At the end of a boom's sliding tube, 120 mm high, two side pieces take the push of the telescope cylinder and carry a rope sheave. From the tube's end face and axis, the 30 mm cylinder pin lies at 0 mm and 180 mm up, the 25 mm sheave pin 36 mm ahead and 95 mm up, and two pad screws with 14 mm heads lie on the axis, 22 and 58 mm back. Cross plates close the collar 105 mm below the axis. Nothing may reach more than 53 mm behind the end face, where the next tube's fittings stop. Each side piece takes 19.4 kN at the cylinder pin, forward or back. Needed: 120 a year.

Both pins cross the plane of the tube's side, so one flat plate can hold them all. It starts 44 mm behind the tube's end, which leaves 9 mm to the next tube's fittings and still gives a long weld on the tube's side. It runs from 105 mm below the axis, where the cross plates meet it, to 220 mm above.

The cylinder pushes 120 mm above the tube's top, which makes 19.4 × 0.12 = 2.3 kN m there. The front edge bulges to about 69 mm ahead of the tube. That makes the plate 111 mm wide at this height and keeps about 19 mm of steel in front of the sheave pin. In 10 mm S355 the stress is about 113 MPa.

An 18 mm hole gives access to the front pad screw; the rear one lies behind the plate. I laser-cut the outline and finish both pin holes after welding, in line across the pair.

CAD program (OpenSCAD, mm):

```openscad
// Second collar: one side piece. X runs forward and Y up; the tube's end face is at X = 2530 and its axis at Y = 120.

$fn = 96;

BOOM_Y = 120;
MIDDLE_MOUTH = 2530;
PAD_HOLES = 18;
PAD_INSET = 40;
THIN_CHEEK_T = 10;
COLLAR_X = [2486, 2575];
COLLAR_Y = [15, 340];
PAD_KEY_HOLE = 18;
TELESCOPE_EYE = [2530, 300];
ROPE_SHEAVE = [2566, 215];
TELESCOPE_PIN = 30;
ROPE_PIN = 25;

function unit(v) = v / norm(v);

// Points of the arc that rounds corner p, between the directions u and v of its two sides.
function arc(p, u, v, r, steps = 24) =
    let (
        turn = 180 - acos(u * v),
        start = atan2(u[0], -u[1]),
        centre = p + unit(u + v) * r / cos(turn / 2)
    )
    [for (i = [0 : steps])
        let (a = start + turn * i / steps)
        centre + r * [cos(a), sin(a)]];

// A convex polygon, its corners counterclockwise; a third number rounds that corner.
module outline(corners) {
    n = len(corners);
    xy = [for (c = corners) [c[0], c[1]]];
    polygon([
        for (i = [0 : n - 1])
            let (p = xy[i])
            each len(corners[i]) > 2
                ? arc(p, unit(xy[(i + n - 1) % n] - p), unit(xy[(i + 1) % n] - p), corners[i][2])
                : [p]
    ]);
}

module disc(d, place) {
    translate(place) circle(d = d);
}

module cheek() {
    back = COLLAR_X[0];
    front = COLLAR_X[1];
    low = COLLAR_Y[0];
    top = COLLAR_Y[1];

    linear_extrude(height = THIN_CHEEK_T, center = true)
        difference() {
            outline([[back, low], [front, low], [front + 25, 200, 60], [front, top, 25], [back, top, 25]]);
            disc(TELESCOPE_PIN, TELESCOPE_EYE);
            disc(ROPE_PIN, ROPE_SHEAVE);
            disc(PAD_KEY_HOLE, [MIDDLE_MOUTH - PAD_INSET + PAD_HOLES, BOOM_Y]);
        }
}

cheek();
```
